A conduit with air and signal lines runs along the top of a robot's forearm. It is held by plastic clips that must stand off the arm, and this part goes between arm and clip.

- Arm: flat round pads, 21.6 mm across, each with an M6 thread right through the arm's wall, which is about 9 mm thick there.
- Clip: its foot is of PA6, 20 x 14 mm and 3 mm thick where the screw bears, and must sit 14 mm above the pad.
- One M6 x 25 screw holds clip and post together.
- The clips hold the conduit up to 24 mm above their own foot; someone may pull it sideways with 200 N.
- Chips and oil mist; the arm moves fast.
- 1,000 a year.

The screw already ties everything together, so the post only has to be a stiff distance piece. A plain sleeve does that: 14 mm long, with a 6.6 mm bore for the M6 screw. It leaves 8 mm of the screw in the arm's thread.

The outside is 18 mm. That stays on the 21.6 mm pad and gives a wide foot against tipping. A pull of 200 N acts up to 38 mm above the pad and tips the post with 7.6 Nm. With the chamfered edge 8.5 mm from the screw, it takes about 890 N of screw tension to keep the post from tipping. An M6 screw could give several times that, but the clip's plastic foot can't take it: the 10 mm screw head bears on only 44 mm², so 890 N is already 20 MPa, and PA6 creeps. Tighten the screw to 1.5 Nm, which gives about 1250 N and 28 MPa, and use threadlocker, as the tension will fade. A hard pull may then rock the post, but it loads the screw with only about 890 N, which screw, thread and foot can bear.

Aluminium 6061 keeps it light. It is turned from bar and faced to length.

The part in OpenSCAD (millimetres):

```openscad
// Hose post.

$fn = 96;

CLEARANCE = 6.6;  // M6
diameter = 18;
height = 14;
edge = 0.5;

module post() {
    r = diameter / 2;
    bore = CLEARANCE / 2;
    rotate_extrude()
        polygon([
            [bore + edge, 0],
            [r - edge, 0],
            [r, edge],
            [r, height - edge],
            [r - edge, height],
            [bore + edge, height],
            [bore, height - edge],
            [bore, edge]
        ]);
}

post();
```
